This shell, 200,000 a year, closes the right side of a walking toy's gearbox and meets the left half on the mid-plane. Measured back and up from the floor midway between the crankshafts, 4 mm shafts cross at (±29, 43.5), and 2 × 20 gear pins at (−15.0, 76.8), (−3.9, 73.8), (0, 63.0) and (±15.2, 56.6), with gears that start 4.1 and 0.9 mm right, then 2.6 and 4.7 mm left of the mid-plane; a motor 25 mm long, 20.1 across and 15.1 over its flats lies lengthwise at 76.8, its front at −28.0. Screws of 2.2 mm join the halves at (−34, 58), (34, 52), (−24.5, 84.2) and (0, 43), the last also holding the battery tray, the body offers 3.2 mm bores 11.1 mm out at (−42, 72) and (12, 67), a pin carries up to 16 N, and a nut in the tray's post, which ends at (33, 34), mustn't rise. Each shaft carries a 6 mm collar that ends 7.2 mm right of the mid-plane, with a 5.6 mm spring on its inner side, and a 1.1 mm battery lead must pass outside the shell, clear of the cranks.

The loads are small and the positions many, so one ABS moulding with 1.3 mm walls holds everything, and the shafts run in its greased 4.15 mm bores without bushes.

Each gear turns against a post that ends 0.2 mm short of it. The pins stand in blind bores. Five close fits in both halves would jam on moulding scatter. The central pin therefore fits at 2.0 mm and sets the halves to each other. The pins of the crown and first gear get 2.0 mm here too and have their room in the left half, while those of the two idlers get 2.15 mm here.

The motor lies with one flat 0.15 mm from the floor, so it can't turn. Windows in the bottom wall clear the shafts' collars and springs.

Outside, two 3 mm pegs enter the body's bores, forks hold a battery lead, and a rib under the rear end lies 0.3 to 0.4 mm over the nut's post. Arrows inside show how to lay in the shafts.

The outer prong of the fork at (34.7, 43.5) stands 0.35 mm beyond the rear wall, and alone would lock in a mould that opens straight. A pad as wide as the prong and 0.4 mm proud therefore runs from under it down the wall to the seam.

CAD program (build123d, mm):

```python
"""Right case."""

import math
from build123d import *

DRAFT, LEAST_DRAFT = 0.7, 0.55  # ribs and posts; bores and faces that fit
LEAD_IN = 0.35  # chamfers on pins and in bores
POST_D = 4.6
PILOT_D = 1.75
CLEAR_D = 2.5
SHAFT_X = 29
SHAFT_Y = 43.5
SHAFT_D = 4
PLAY = 0.2
MODULE = 0.5
PINION_TEETH = 10
WHEEL_TEETH = 36
IDLER_TEETH = 56
OUTPUT_TEETH = 20
WHEEL_T, PINION_T, LAST_T, LAST_Z, HUB_PROUD = 2, 4.4, 3.8, 7, 0.4
CROWN_BACK = -4.1
CROWN_TOP = 2.2
FIRST_Z, SECOND_Z = -0.9, 2.6
IDLER_RISE, FIRST_ANGLE, CROWN_ANGLE = 13.07, 110, 165  # at this rise both output gears mesh with their shafts half a turn apart
PIN_D, PIN_L, PIN_Z, PIN_SPARE = 2, 20, -8, 0.7  # the holes take a pin that is 0.5 over its length
PIN_ROOM = 0.15
SHAFT_COLLAR_D = 6
CASE = [(-36.6, 40.3), (36.6, 40.3), (36.6, 58), (22, 72.9), (7.6, 72.9), (7.6, 79), (-1, 86.6),
        (-23, 86.6), (-26, 88.5), (-54.6, 88.5), (-54.6, 65.3), (-36.6, 65.3)]
CASE_WALL, CASE_LEFT, CASE_RIGHT = 1.3, 11, 9
CASE_SCREWS, CASE_PEGS, CASE_PEG_D, CASE_PEG_L = [(-34, 58), (34, 52), (-24.5, 84.2), (0, 43)], [(-42, 72), (12, 67)], 3, 5
TIMING_MARK = [(5.8, 0), (8.2, -1.2), (8.2, 1.2)]  # about each shaft: its clutch pin is laid in pointing at this arrow
CLIPS = {True: [(-34.7, SHAFT_Y, 90)], False: [(34.7, SHAFT_Y, 90), (5, 58, 0), (-27, 58, 0)]}  # on the left half or not: X, Y, the way of the lead
CLIP_D = 1.6
CLIP_GAP = 1
CLIP_H = 3.6
CLIP_PAD = 0.4  # how far the pad under the rear fork's outer prong stands out from the wall
MOTOR_FLATS = 15.1
MOTOR_L = 25
MOTOR_BOSS_D = 6.1
MOTOR_GAP = 13
DOOR_SCREW_Y = 33
NUT_AF, NUT_T, NUT_Z, NUT_MOUTH = 5, 2, 30.8, 1.2
KEEPER_Y, KEEPER_GAP = DOOR_SCREW_Y + 1.4, 0.4  # a rib under the gearbox stands just over the nut's pocket, so that the screw can't push the nut out


def polar(r, angle, about=(0, 0)):
    return about[0] + r * math.cos(math.radians(angle)), about[1] + r * math.sin(math.radians(angle))


def centres(a, b):
    return MODULE * (a + b) / 2


IDLER_X = SHAFT_X - math.sqrt(centres(IDLER_TEETH, OUTPUT_TEETH) ** 2 - IDLER_RISE**2)
IDLERS = [(-IDLER_X, SHAFT_Y + IDLER_RISE), (IDLER_X, SHAFT_Y + IDLER_RISE)]
SHAFTS = [(-SHAFT_X, SHAFT_Y), (SHAFT_X, SHAFT_Y)]
SECOND = (0, SHAFT_Y + IDLER_RISE + math.sqrt(centres(IDLER_TEETH, PINION_TEETH) ** 2 - IDLER_X**2))
FIRST = polar(centres(WHEEL_TEETH, PINION_TEETH), FIRST_ANGLE, SECOND)
CROWN = polar(centres(WHEEL_TEETH, PINION_TEETH), CROWN_ANGLE, FIRST)
MOTOR_X = CROWN[0] - MOTOR_GAP


def block(x0, x1, y0, y1, z0, z1):
    return Solid.make_box(abs(x1 - x0), abs(y1 - y0), abs(z1 - z0), Plane((min(x0, x1), min(y0, y1), min(z0, z1))))


def post(at, d, z0, z1, draft=DRAFT):
    """A round post or core pin that is d across at z0 and widens toward z1."""
    plane = Plane((*tuple(at)[:2], z0), (1, 0, 0), (0, 0, z1 - z0))
    grow = abs(z1 - z0) * math.tan(math.radians(draft))
    return Solid.make_cone(d / 2, d / 2 + grow, abs(z1 - z0), plane) if draft else Solid.make_cylinder(d / 2, abs(z1 - z0), plane)


def pin(at, d, tip, root, draft=DRAFT):
    """A post with a lead-in at its tip."""
    solid = post(at, d, tip, root, draft)
    return solid.chamfer(LEAD_IN, None, solid.edges().sort_by_distance((*tuple(at)[:2], tip)).filter_by(GeomType.CIRCLE)[:1])


def mouth(at, d, face, way):
    """The lead-in of a bore that opens in a face; way: whether that face looks up (1) or down (-1)."""
    return post(at, d - 0.2, face - way * (LEAD_IN + 0.1), face + way * 0.1, 45)


def beside(points, gap, closed=False):
    """A line of points moved gap to its right, with mitred corners."""
    line = [Vector(p) for p in points]
    normals = [(b - a).normalized().cross(Vector(0, 0, 1)) for a, b in zip(line, line[1:] + line[:closed])]
    pairs = zip(normals[-1:] + normals[:-1], normals) if closed else zip(normals[:1] + normals, normals + normals[-1:])
    return [tuple(p + (a + b) * (gap / (1 + a.dot(b))))[:2] for p, (a, b) in zip(line, pairs)]


def prism(points, z0, z1, grow=0.0, draft=DRAFT):
    """An anticlockwise outline, grown all round, that stands at z0 and widens toward z1."""
    more = abs(z1 - z0) * math.tan(math.radians(draft))
    return Solid.make_loft([Wire.make_polygon([(*p, z) for p in beside(points, gap, True)]) for z, gap in ((z0, grow), (z1, grow + more))], ruled=True)


def rib(line, width, z0, z1, draft=DRAFT):
    """A rib, or the steel for a groove, along a line of points."""
    return prism(beside(line, width / 2) + beside(line, -width / 2)[::-1], z0, z1, draft=draft)


def handed(part, left):
    return part if left else part.mirror(Plane.XY)


def gear_seats():
    """Each gear's pin, and Z of the gear's two ends."""
    reach = LAST_T / 2 + HUB_PROUD
    return [(CROWN, CROWN_BACK, CROWN_TOP), (FIRST, FIRST_Z, FIRST_Z + WHEEL_T + PINION_T),
            (SECOND, SECOND_Z, SECOND_Z + WHEEL_T + PINION_T), *((at, LAST_Z - reach, LAST_Z + reach) for at in IDLERS)]


def pin_bore(at, left):
    """A gear pin's bore, across its floor. The central pin fits both halves and sets them to each other; the others fit the half next to their gear."""
    roomy = (CROWN, FIRST) if left else IDLERS
    return PIN_D + PIN_ROOM * (at in roomy)


def case_openings():
    """On the gearbox's seam: the motor's boss, and its terminals and rear bearing."""
    return [Solid.make_cylinder(MOTOR_BOSS_D / 2 + 0.05, 3, Plane((MOTOR_X - 0.5, CROWN[1], 0), z_dir=(1, 0, 0))),
            block(MOTOR_X - MOTOR_L - 3, MOTOR_X - MOTOR_L + 1, CROWN[1] - 8, CROWN[1] + 8, -3, 3.3)]


def gear_windows(left):
    """The output gears, and on the right their springs, dip through the gearbox's floor."""
    half, deep = (5.4, CASE_LEFT) if left else (SHAFT_COLLAR_D / 2 + 0.5, CASE_RIGHT)
    return [rib([(x - half, CASE[0][1] + 0.5), (x + half, CASE[0][1] + 0.5)], 3, deep - CASE_WALL - 0.05, -3, LEAST_DRAFT) for x, _ in SHAFTS]


def nut_keeper():
    """The rib under the right half that lies across the pocket of the door's nut; it reaches past the seam, under the left half's floor."""
    bottom, floor = NUT_Z + NUT_T + NUT_MOUTH + KEEPER_GAP, CASE[0][1]
    return [rib([(KEEPER_Y, bottom), (KEEPER_Y, top)], CASE_WALL, end, 0) for top, end in ((floor + 0.5, CASE_RIGHT), (floor - 0.5, -NUT_AF / 2))]


def clip_pad():
    """The pad from the rear fork's outer prong down the wall to the seam; without it the prong would overhang, and lock in the mould."""
    x, y, _ = CLIPS[False][0]
    wall = CASE[1][0] - CASE_RIGHT * math.tan(math.radians(DRAFT))
    return rib([(x + (CLIP_D + CLIP_GAP) / 2, y), (wall + CLIP_PAD, y)], CLIP_D, CASE_RIGHT, 0)


left = False

deep = CASE_LEFT if left else CASE_RIGHT
floor, slope = deep - CASE_WALL, math.tan(math.radians(DRAFT))
with BuildPart() as room:
    add(prism(CASE, floor, -1, -CASE_WALL - floor * slope))
    add(rib([(MOTOR_X + 0.8, CROWN[1] - 7), (MOTOR_X + 0.8, CROWN[1] + 12)], 1.3, -2, deep), mode=Mode.SUBTRACT)
    add([post(at, POST_D + 0.2, -2, deep) for at in CASE_SCREWS], mode=Mode.SUBTRACT)
    if left:
        add([rib([(MOTOR_X - x, CROWN[1] - 11), (MOTOR_X - x, CROWN[1] + 11)], 1.2, MOTOR_FLATS / 2 + 0.1, deep) for x in (4, 16)], mode=Mode.SUBTRACT)
with BuildPart() as half:
    add(prism(CASE, deep, 0, -deep * slope))
    add(room.part, mode=Mode.SUBTRACT)
    add([post(at, pin_bore(at, left) + (2.3 if at in IDLERS else 1.95), (top + PLAY) if left else (PLAY - back), deep - 0.5, LEAST_DRAFT)
         for at, back, top in gear_seats()])  # the gears run between these posts
    if not left:
        add(nut_keeper())
        add(clip_pad())
    add([*case_openings(), *gear_windows(left)], mode=Mode.SUBTRACT)
    add([pin(at, CASE_PEG_D, CASE_LEFT + CASE_PEG_L, CASE_LEFT, LEAST_DRAFT) for at in CASE_PEGS])
    face, proud = (deep, 0.4) if left else (floor, -0.4)
    add([Location(at, angle) * prism(TIMING_MARK, face + proud, face - proud) for at, angle in zip(SHAFTS, (0, 180))])
    add([pin(polar((CLIP_D + CLIP_GAP) / 2, way + turn, (x, y)), CLIP_D, deep + CLIP_H, deep - 0.3, LEAST_DRAFT)
         for x, y, way in CLIPS[left] for turn in (-90, 90)])
    if left:
        add([post(at, PIN_D + 2.2, PIN_Z + PIN_L + PIN_SPARE + 1, deep) for at, _, _ in gear_seats()])
        add([post(at, PILOT_D - 0.1, floor, -1, LEAST_DRAFT) for at in CASE_SCREWS], mode=Mode.SUBTRACT)
        add([mouth(at, pin_bore(at, left), top + PLAY, -1) for at, _, top in gear_seats()], mode=Mode.SUBTRACT)  # lead-ins for the pins
    else:
        add([post(at, SHAFT_D + 2.2, CASE_LEFT, deep) for at in SHAFTS + CASE_PEGS])
        add(post(FIRST, MODULE * (WHEEL_TEETH + 1.5) + 0.8, -FIRST_Z + 0.4, -3) & post(SECOND, 6, 3, -4, 0), mode=Mode.SUBTRACT)  # 0.4 clear of the first wheel
        add([post(at, CLEAR_D - 0.1, deep + 1, -1, LEAST_DRAFT) for at in CASE_SCREWS], mode=Mode.SUBTRACT)
        add([post(at, CASE_PEG_D, CASE_LEFT - 1, floor - 1, 0) for at in CASE_PEGS], mode=Mode.SUBTRACT)
    add([post(at, pin_bore(at, left), PIN_Z + PIN_L + PIN_SPARE if left else -PIN_Z, -8, LEAST_DRAFT) for at, _, _ in gear_seats()], mode=Mode.SUBTRACT)
    add([post(at, SHAFT_D + 0.15, floor - 0.1, CASE_LEFT + 1, 0) for at in SHAFTS], mode=Mode.SUBTRACT)  # greased bearings
    add([mouth(at, SHAFT_D - 0.05, floor, -1) for at in SHAFTS], mode=Mode.SUBTRACT)

result = handed(half.part, left)
```
